A 48 kg truck battery, 540 mm wide and 160 deep, stands against a steel bulkhead on this part. Sizes run from the truck's centre line (left is minus), the floor and the bulkhead's face. The battery is centred at -70, with its underside at 636 mm and its front 163 mm out. A plate of controls is held before it by three M6 screws at -210, -70 and 70, 666 mm up, with its back 178 mm out. Below, screws at -120, 0 and 120 (120, 51 and 120 out) and at -180 (143 out) are tightened from above with a long driver. A cable clamp hangs underneath on two M5 screws at -140, 93 and 157 out. There is room from -347 to 210. 200 a year.

The battery needs a ledge and the controls need an upright face before it, so one bent sheet does both. It is laser-cut from 6.35 mm S235, bent once and welded to the bulkhead along its rear edge. A square edge would leave no room for the weld on top: the battery's back stands only 3 mm off the bulkhead, and a 5 mm fillet would foul it by 2 mm. So the upper rear edge has a 4 mm bevel, which is welded and ground flush with the top; a 5 mm fillet goes underneath.

The shelf is 538 mm wide and 178 deep, with a front lip 55 mm high. The lip leaves about 9 mm before the battery, keeps it from sliding off and stiffens the free edge. Three M6 threads in it take the control plate; the sheet is just over one screw diameter thick, so no nuts are needed.

Four 20 mm holes let the driver through to the screws below before the battery goes in. Two M5 threads hold the clamp. The outer one lies only 4 mm from the start of the bend, which would pull a hole cut beforehand out of round, so both are drilled and tapped after bending.

At the weld, 471 N x 83 mm gives only about 11 MPa, so the threads and the lip's stiffness set the thickness.

CAD program (CadQuery, mm):

```python
"""Battery shelf. Origin: the middle of the edge that is welded to the bulkhead, on the underside."""

import math
import cadquery as cq

T6 = 6.35


def sin(angle):
    return math.sin(math.radians(angle))


def cos(angle):
    return math.cos(math.radians(angle))


def circle_of(diameter, count, first=0):
    return [(diameter / 2 * cos(first + k * 360 / count), diameter / 2 * sin(first + k * 360 / count)) for k in range(count)]


SHELF_Z = 630
SHELF_X = (-344, 194)
SHELF_DEPTH = 178
SHELF_LIP = 55
SHELF_BEND_R = 8
SHELF_BEVEL = 4  # for a weld that is ground flush under the battery
STEER_Y = -190
MODULE = 3
GEAR_TEETH = 100
PINION_TEETH = 20
OUTER_SCREWS = circle_of(278, 6, 30)
PINION_X = -MODULE * (GEAR_TEETH + PINION_TEETH) / 2
SERVO_SCREWS = circle_of(94, 4)
SAFETY_PLATE = (-70, 750, 350, 200)
SAFETY_PLATE_SCREWS = ((-140, -84), (0, -84), (140, -84))
CLAMP_AT = (-140, -125)
CLAMP_SCREWS = (-32, 32)

width = SHELF_X[1] - SHELF_X[0]
middle = sum(SHELF_X) / 2

shelf = (
    cq.Workplane("YZ", origin=(-width / 2, 0, 0))
    .polyline([
        (-SHELF_DEPTH, SHELF_LIP),
        (-SHELF_DEPTH, 0),
        (0, 0),
        (0, T6),
        (-SHELF_DEPTH + T6, T6),
        (-SHELF_DEPTH + T6, SHELF_LIP),
    ])
    .close()
    .extrude(width)
)
shelf = shelf.edges(cq.selectors.NearestToPointSelector((0, -SHELF_DEPTH + T6, T6))).fillet(SHELF_BEND_R)
shelf = shelf.edges(cq.selectors.NearestToPointSelector((0, -SHELF_DEPTH, 0))).fillet(SHELF_BEND_R + T6)

safety_plate_holes = (
    cq.Workplane("XZ", origin=(0, -SHELF_DEPTH, 0))
    .pushPoints([(SAFETY_PLATE[0] + x - middle, SAFETY_PLATE[1] + z - SHELF_Z) for x, z in SAFETY_PLATE_SCREWS])
    .circle(3)
    .extrude(-T6)
)
# a straight driver reaches the screws of the slewing bearing and the servo
driver_holes = (
    cq.Workplane("XY")
    .pushPoints([(x - middle, STEER_Y + y) for x, y in (*OUTER_SCREWS[:3], (PINION_X, SERVO_SCREWS[1][1]))])
    .circle(10)
    .extrude(T6)
)
clamp_holes = (
    cq.Workplane("XY")
    .pushPoints([(CLAMP_AT[0] - middle, CLAMP_AT[1] + y) for y in CLAMP_SCREWS])
    .circle(2.5)
    .extrude(T6)
)
shelf = shelf.cut(safety_plate_holes).cut(driver_holes).cut(clamp_holes)
shelf = shelf.faces(">Y").edges(">Z").chamfer(SHELF_BEVEL)  # the upper rear edge

result = shelf
```
